- Purpose: the moving half of a plug-detect switch in a phone's headset socket. It rests against a fixed strip and leaves it when the plug arrives.
- Yearly need: 2,000,000.
- Datum: x from the mouth, y from the plug axis toward this part's slot, z from the underside; axis at z 2.6.
- Plug: its 3.0 mm crown stops at x 12.4, guided in a 3.1 mm bore.
- Fixed strip: contact face at y 1.42, facing the slot, from x 12.5 rearward and z 4.55 to 5.0. The open gap must be at least 0.2 mm.
- Slot: x 10.17 to 14.28, y 2.49 to 2.65, floor z 2.4, entered from above. From z 4.9 to the rim at z 5.2 its outer wall leans outward by 35°.
- Room for moving parts: x 11.0 to 13.4, y above 1.25, z 1.0 to 5.2. Above z 2.6 it reaches in to y 0.9, from x 11.4 rearward.
- Board pad: x 11.65, y -1.3, z 5.8 to 6.0 when the phone is closed.
- 5,000 operations, -35 to 85 °C.

The crown can push the blade back only a little, so the blade works as a lever. It folds up from under the plate, with its lowest point at z 1.08. A dome 1.25 mm from the axis meets the crown and moves 0.25 mm. The switch point is near z 4.66, about 1.6 times as far from the fold, so the gap opens to about 0.4 mm.

Above the dome the blade turns outward into a 0.85 mm wide finger. A small pip on it, 0.18 mm high, reaches the strip's outward face at x 12.85. The blade is formed 5° further than it sits, and this preload keeps the switch closed without a plug.

The plate is 4.05 mm wide, to carry both the broad fold and the board leaf. Barbs hold it in the slot. Phosphor bronze strip, 0.14 mm thick, makes the whole part in a progressive die, and nickel and gold go on after forming.

CAD program (CadQuery, mm):

```python
"""Moving switch terminal, drawn as it sits in the housing.

The origin is at x 11.65, y 2.65, z 0 of the brief's datum. Here x runs the same way, y is the brief's z,
and z runs from the plate's back toward the plug axis.
The blade's lean of 22 degrees is formed to 27, which gives the preload.
"""

from math import atan, cos, radians, sin, tan
import cadquery as cq

HEIGHT = 5.2  # of the housing: leaves a wall of 0.8 over and under its main bore of 3.6
CROWN_D = 3.0
AXIS_Z = HEIGHT / 2
CROWN_X = 12.4
T, END_R, ROOT_R = 0.14, 0.2, 0.15
BEND_R, TURN = 2 * T, 3 * T  # the least inner radius, and the room that a square bend takes
PLATE_Y = 2.65  # back of the plate, from the bore's axis
PLATE_TOP, SHOULDER_L = HEIGHT - 0.3, 0.3
FLARE = 35  # the shoulders lean out to the rim, and leave a wall of 0.7 behind the plates
FOOT, LEAD = 2.4, 0.15  # chamfers of LEAD guide a foot into its slot
BARB = 0.11
BARB_L = 0.3
STAGGER = 0.35
LEAF_W, LEAF_END_W, LEAF_BEND = 1.05, 0.95, HEIGHT  # a leaf's kink and tail stay off the board face over its whole travel
LEAF_X, LEAF_PITCH = 2.4, 1.85
FAR_FLAT, LEAF_RAMP, LEAF_SLOPE, KINK = 0.2, 2.2, 8, 13
SPOON_W, SPOON_L, RIDGE_H, CURL, TAIL, TAIL_R = 0.85, 1.1, 0.18, 42, 0.15, 0.25  # the crowned end of a leaf
RIDGE = 0, 0.85, 1, 0.95, 0.5, 0.2, 0.15  # its crown, in parts of RIDGE_H, from the step to the tip
ARM_W = 1.05
HEAD_END = 0.68
DOME_D = 0.8
DOME_H = 0.28
RISER_Y = PLATE_Y - 2 * TURN  # the face of an arm above its fold
BLADE_FOLD_Z, BLADE_LEAN, BLADE_PRESS = 1.5, 22, 0.25  # the switch's domed blade
FINGER_X, FINGER_W, FINGER_L, FINGER_LEAN = 12.85, 0.85, 1.0, 38  # it ends in a finger that leans outward
PIP_BACK, PIP_D, PIP_H = 0.35, 0.55, 0.18  # the finger's contact point

SPANS = (-1.45, -0.75), (1.6, 2.6)  # the shoulders
FOLD = -0.55, 1.65


def pos(x=0, y=0, z=0):
    return cq.Location(cq.Vector(x, y, z))


def leaf_legs():
    """The board leaf: over the board face, up a tapered ramp, and past a kink to its spoon."""
    root, end, step = [(-w / 2, w / 2) for w in (LEAF_W, LEAF_END_W, SPOON_W)]
    return [(90, FAR_FLAT, *root), (-LEAF_SLOPE, LEAF_RAMP, *end), (-KINK, 0, *step)]


def plate_solid():
    """The base plate, with a chamfered foot, a barb on each edge, a neck for the leaf and a tongue."""
    front, rear, low, high = SPANS[0][0], SPANS[-1][1], FOOT + LEAD, FOOT + LEAD + BARB_L
    left, right = -LEAF_W / 2, LEAF_W / 2
    plate = (
        cq.Workplane("XY")
        .polyline([
            (front + LEAD, FOOT), (FOLD[0], FOOT), (FOLD[0], BLADE_FOLD_Z), (FOLD[1], BLADE_FOLD_Z), (FOLD[1], FOOT),
            (rear - LEAD, FOOT), (rear, low), (rear, low + STAGGER), (rear + BARB, high + STAGGER),
            (rear, high + STAGGER), (rear, PLATE_TOP),
            (right, PLATE_TOP), (right, LEAF_BEND), (left, LEAF_BEND), (left, PLATE_TOP),
            (front, PLATE_TOP), (front, high), (front - BARB, high), (front, low),
        ])
        .close()
        .extrude(T)
    )
    roots = [(left, PLATE_TOP), (right, PLATE_TOP), (FOLD[1], FOOT), (FOLD[0], FOOT)]
    edges = [plate.edges(cq.selectors.NearestToPointSelector((x, y, T / 2))).val() for x, y in roots]
    return plate.newObject(edges).fillet(ROOT_R)


def dome_solid(d, h):
    r = d / 2
    radius, half = (r * r + h * h) / (2 * h), atan(h / r)
    return (
        cq.Workplane("XZ")
        .moveTo(0, h)
        .threePointArc((radius * sin(half), h - radius + radius * cos(half)), (r, 0))
        .lineTo(0, 0)
        .close()
        .revolve(360, (0, 0), (0, 1))
        .val()
    )


def bent(angle):
    """From the start of a bend to its end."""
    centre = pos(z=TURN if angle > 0 else -BEND_R)
    return centre * cq.Location(cq.Vector(0, 0, 0), cq.Vector(1, 0, 0), angle) * centre.inverse


def spoon():
    """A leaf's end, crowned across its whole width. Its ridge runs out over a curl into the rounded tip."""
    curled = pos(y=SPOON_L) * bent(CURL)
    places = [pos(y=SPOON_L * n / 4) for n in range(5)] + [curled, curled * pos(y=TAIL)]
    widths = [SPOON_W] * 5 + [SPOON_W - TAIL_R / 3, SPOON_W - 1.4 * TAIL_R]
    sections = []
    for at, width, rise in zip(places, widths, RIDGE):
        section = (
            cq.Workplane("XZ")
            .moveTo(-width / 2, 0)
            .bezier([(0, -2 * rise * RIDGE_H), (width / 2, 0)], includeCurrent=True)
            .lineTo(width / 2, T)
            .bezier([(0, T - 2 * rise * RIDGE_H), (-width / 2, T)], includeCurrent=True)
            .close()
        )
        sections.append(section.val().moved(at))
    return cq.Solid.makeLoft(sections)


def arm_solid(root, heading, edges, legs, domes=(), end_r=0, end=None):
    """Bend by bend and leg by leg, from the plate's edge outward.

    A leg is (bend, length, left, right). A dome is (leg, across, back, d, height), back from the end of that leg.
    """
    at = cq.Location(cq.Vector(*root, 0), cq.Vector(0, 0, 1), heading)
    left, right = edges
    arm = cq.Workplane("XY")
    for n, (bend, length, end_left, end_right) in enumerate(legs):
        if bend:
            axis_z = TURN if bend > 0 else -BEND_R
            curve = (
                cq.Workplane("XZ")
                .polyline([(left, 0), (right, 0), (right, T), (left, T)])
                .close()
                .revolve(abs(bend), (0, axis_z), (1 if bend > 0 else -1, axis_z))
            )
            arm = arm.union(curve.val().moved(at))
            at = at * bent(bend)
        if length:
            flat = (
                cq.Workplane("XY")
                .polyline([(left, 0), (right, 0), (end_right, length), (end_left, length)])
                .close()
                .extrude(T)
            )
            if end_r and n == len(legs) - 1:
                flat = flat.faces(">Y").edges("|Z").fillet(end_r)
            arm = arm.union(flat.val().moved(at))
        at, left, right = at * pos(y=length), end_left, end_right
        for leg, across, back, d, height in domes:
            if leg == n:
                place = at * cq.Location(cq.Vector(across, -back, 0), cq.Vector(0, 1, 0), 180)
                arm = arm.union(dome_solid(d, height).moved(place))
                arm = arm.cut(dome_solid(d, height).moved(place * pos(z=-T)))
    if end is not None:
        arm = arm.union(end.moved(at))
    return arm


def blade():
    """A domed blade whose finger presses on the fixed strip until the plug's crown lifts it off.

    Folds up from under the plate, and leans over the plug until its dome is in reach of the axis.
    """
    x, reach = LEAF_X + 5 * LEAF_PITCH, CROWN_D / 2 - BLADE_PRESS
    root, half, w, a = sum(FOLD) / 2, (FOLD[1] - FOLD[0]) / 2, ARM_W / 2, radians(BLADE_LEAN)
    shift, head_r, knee = root - (CROWN_X - x), reach + DOME_H, BEND_R * tan(a / 2)
    riser = AXIS_Z + (head_r - RISER_Y * cos(a)) / sin(a) - knee - BLADE_FOLD_Z
    head = (RISER_Y - head_r * cos(a)) / sin(a) - knee + HEAD_END
    pip = x + root - FINGER_X
    rear = pip - FINGER_W / 2
    legs = [
        (180, riser, rear, (half + shift + w) / 2),
        (-BLADE_LEAN, head, rear, shift + w),
        (BLADE_LEAN + FINGER_LEAN, FINGER_L, rear, rear + FINGER_W),
    ]
    domes = [(1, shift, HEAD_END, DOME_D, DOME_H), (2, pip, PIP_BACK, PIP_D, PIP_H)]
    return arm_solid((root, BLADE_FOLD_Z), 180, (-half, half), legs, domes, END_R)


part = (
    plate_solid()
    .union(arm_solid((0, LEAF_BEND), 0, (-LEAF_W / 2, LEAF_W / 2), leaf_legs(), end=spoon()))
    .union(blade())
)
# Tabs on the plate's top edge, which lean out along the slot's lead-in.
for span in SPANS:
    part = part.union(arm_solid((0, PLATE_TOP), 0, span, [(-FLARE, SHOULDER_L, *span)]))

result = part
```
